- Ring on a crusher's eccentric shaft, at the inner side of a jaw bearing. It keeps the bearing's grease from running into the hollow barrel, and sets the bearing's place along the shaft.
- Datum: the shaft's shoulder; distances run toward the bearing.
- Shaft: 340 mm at the shoulder, whose edge has a 1 mm chamfer, then a 280 mm seat, with a 25 mm fillet between them that must stay.
- Bearing: its side faces start at 30 mm. The inner ring is 320 mm across at its side face; rollers and outer ring must not be touched.
- Barrel: bored 410 mm round this ring, from -20 to 30 mm.
- The shaft turns at 220 rpm while the barrel only rocks.
- 40 a year, two in each machine.

Two jobs meet in one ring: a spacer 30 mm long between shoulder and bearing, and a disc that nearly fills the barrel's bore.

The disc is 406 mm across, which leaves a gap of 2 mm all round. It is 20 mm thick, so grease has to creep nearly 20 mm along that gap to escape. Nothing rubs, so nothing wears at 220 rpm. Beyond the disc a 312 mm hub, 10 mm long, meets only the bearing's inner ring and keeps the disc off rollers and outer ring.

The bore is 280.2 mm and slides over the seat. A 25 mm chamfer at the shoulder end clears the shaft's fillet. It opens the bore to 330 mm, wider than the hub, so the disc has to be at this end; it still rests on the shoulder's outer 4 mm.

The ring is S355, turned all over from a rolled ring, which saves boring out a solid disc.

CAD program (OpenSCAD, mm):

```openscad
// Grease baffle.

$fn = 360;

EDGE = 1;
JAW_BEARING_BORE = 280;
BAFFLE_T = 30;
BAFFLE_DISC = 20;
CRANK_FILLET = 25;
SLIP = 0.1;
SEAL_R = 156;
SEAL_GAP = 2;
SHOULDER_R = 205;

disc_r = SHOULDER_R - SEAL_GAP;
bore_r = JAW_BEARING_BORE / 2 + SLIP;

// Half a section (r, z) of a piece that is round about z.
module baffle_profile() {
    polygon([
        // outside, from the bottom up
        [disc_r - EDGE, 0],
        [disc_r, EDGE],
        [disc_r, BAFFLE_DISC - EDGE],
        [disc_r - EDGE, BAFFLE_DISC],
        [SEAL_R, BAFFLE_DISC],
        [SEAL_R, BAFFLE_T - EDGE],
        [SEAL_R - EDGE, BAFFLE_T],
        // bore, from the top down
        [bore_r, BAFFLE_T],
        [bore_r, CRANK_FILLET],
        [bore_r + CRANK_FILLET, 0]
    ]);
}

rotate_extrude() baffle_profile();
```
